One nut is wanted for two places in a robot docking head, both in plain view and reached only from above.

- Eight places: M4 studs of stainless 303 that stand 4 mm out of an aluminium plate with 4.3 mm holes. These nuts hold the whole upper deck to its posts.
- Four places: M4 studs, also of stainless 303 and with two flats 3.2 mm apart along their whole length, that stand 4 mm out of small brass gears, 11 mm over the teeth. A larger wheel turns 0.6 mm below the nut's seat, and its hub reaches to 20 mm from the stud's axis.
- Tightening torque: 1 N·m, about 1,250 N of preload.
- The tool must not need room beside the nut.
- Dry indoor air, with some grease near the gears.
- 720 a year.

With access only from above, I put the drive inside the nut: a 5 mm hexagon socket, 2 mm deep, in a plain round body. No spanner has to reach round it, and the same nut serves both places.

The body is 10 mm round and 6 mm high. The lower 4 mm is M4 thread, which matches the 4 mm of stud and gives about five turns. On the gears the studs' flats leave about 70% of the thread, some 15 mm² of flank, so 1,250 N presses there with about 84 MPa, well below the 200 MPa or more at which stainless 303 yields. The seat is wide enough for the soft parts beneath: 9.4 mm outside over a 4.3 mm hole is 55 mm², so 1,250 N presses with 23 MPa.

At 720 a year, bar turning is the natural process. Stainless 303 cuts freely and needs no coating where it shows. The studs are of the same steel, and such threads can seize when run together dry: put a little grease on the deck's eight studs, and medium thread locker on the four in the gears, where it also keeps the nuts from working loose. The socket starts as a 5.1 mm bore, so the broach only has to cut the six corners, and the tapped hole below gives its chips somewhere to go. Both rims are broken by 0.3 mm.

The model, in FreeCAD:

```python
"""Cap nut."""

import math

import FreeCAD as App
import Part
from FreeCAD import Vector

EDGE = 0.3
CAP_D = 10
CAP_H = 6
CAP_HEX = 5
CAP_HEX_H = 2
CAP_PILOT_D = 5.1


def bore(d, depth, top):
    return Part.makeCylinder(d / 2, depth, Vector(0, 0, top - depth))


def hexagon(af, z):
    r = af / 2 / math.cos(math.radians(30))
    points = [
        Vector(r * math.cos(math.radians(60 * i)), r * math.sin(math.radians(60 * i)), z)
        for i in range(6)
    ]
    return Part.Face(Part.makePolygon(points + points[:1]))


part = Part.makeCylinder(CAP_D / 2, CAP_H)
part = part.makeChamfer(EDGE, [e for e in part.Edges if isinstance(e.Curve, Part.Circle)])
part = part.cut(Part.makeCylinder(2, CAP_H))
part = part.cut(bore(CAP_PILOT_D, CAP_HEX_H, CAP_H))
part = part.cut(hexagon(CAP_HEX, CAP_H - CAP_HEX_H).extrude(Vector(0, 0, CAP_HEX_H)))

result = part.removeSplitter()
Part.show(result)
```
